Three of the four levers in a small gripper swing through 73° on fixed aluminium posts, and this part is the bearing between lever and post; six are needed a year. Each post has a 5.9 mm journal that rises from a 9.4 mm shoulder, the lever is a 4.76 mm thick aluminium plate with an 8 mm reamed hole that runs just above that shoulder, and a cover lies 9.1 mm above the shoulder and must be kept off the lever. The lever pulls sideways with up to 60 N, nobody will oil it, and it must not bind.

Aluminium on aluminium without oil would gall, so I turn the bush from acetal rod, which runs dry. The pressure is low: 60 N on 6 × 5 mm is 2 MPa.

The sleeve is 8.08 mm outside, 0.08 mm more than the lever's hole, and is pressed in up to its collar before the lever goes on the post. That closes the 6.08 mm bore to about 6 mm, which leaves 0.1 mm on the journal so that it doesn't bind. The bush turns on the journal alone, so dirt in that gap would drag on the lever.

A 9.4 mm collar, 3.7 mm high, sits on top. It keeps the lever down and holds the cover off it, so no separate spacer is needed. The sleeve below the collar is 5 mm long, 0.24 mm more than the lever's thickness, and the lever stays clear of the shoulder when the bush rests on it. The whole bush is 8.7 mm long, with 0.4 mm of end play under the cover. A 0.3 mm chamfer leads it into the hole.

The press fit is there for the lever's underside. On a loose bush the lever would sink the last 0.1 mm and rub dry on the post's aluminium shoulder. Pressed in, the bush carries the lever, and only its acetal end touches the shoulder. By my sum it grips with about 200 N when new. Acetal relaxes under load, but a third of that still holds against the few newtons that push the lever down. A separate washer would also do, but it is one more piece and needs a lower shoulder on the post.

The part in build123d (millimetres):

```python
"""Pivot bush. Pressed into the eye of a crank or link, which it carries; its collar lies under the cover, at z = 0."""

from build123d import *

PIVOT_D = 9.4
JOURNAL_HOLE = 8
BUSH_BORE = 6.08  # closes to about 6 when the bush is pressed in
BUSH_D = JOURNAL_HOLE + 0.08  # press fit
BUSH_L = 8.7
BUSH_COLLAR = 3.7  # the sleeve below it stands 0.24 out of the lever, and keeps it off the post's shoulder
HIGH = (Align.CENTER, Align.CENTER, Align.MAX)

with BuildPart() as part:
    Cylinder(PIVOT_D / 2, BUSH_COLLAR, align=HIGH)
    Cylinder(BUSH_D / 2, BUSH_L, align=HIGH)
    chamfer(part.edges().group_by(Axis.Z)[0], 0.3)
    Hole(BUSH_BORE / 2)

result = part.part
```
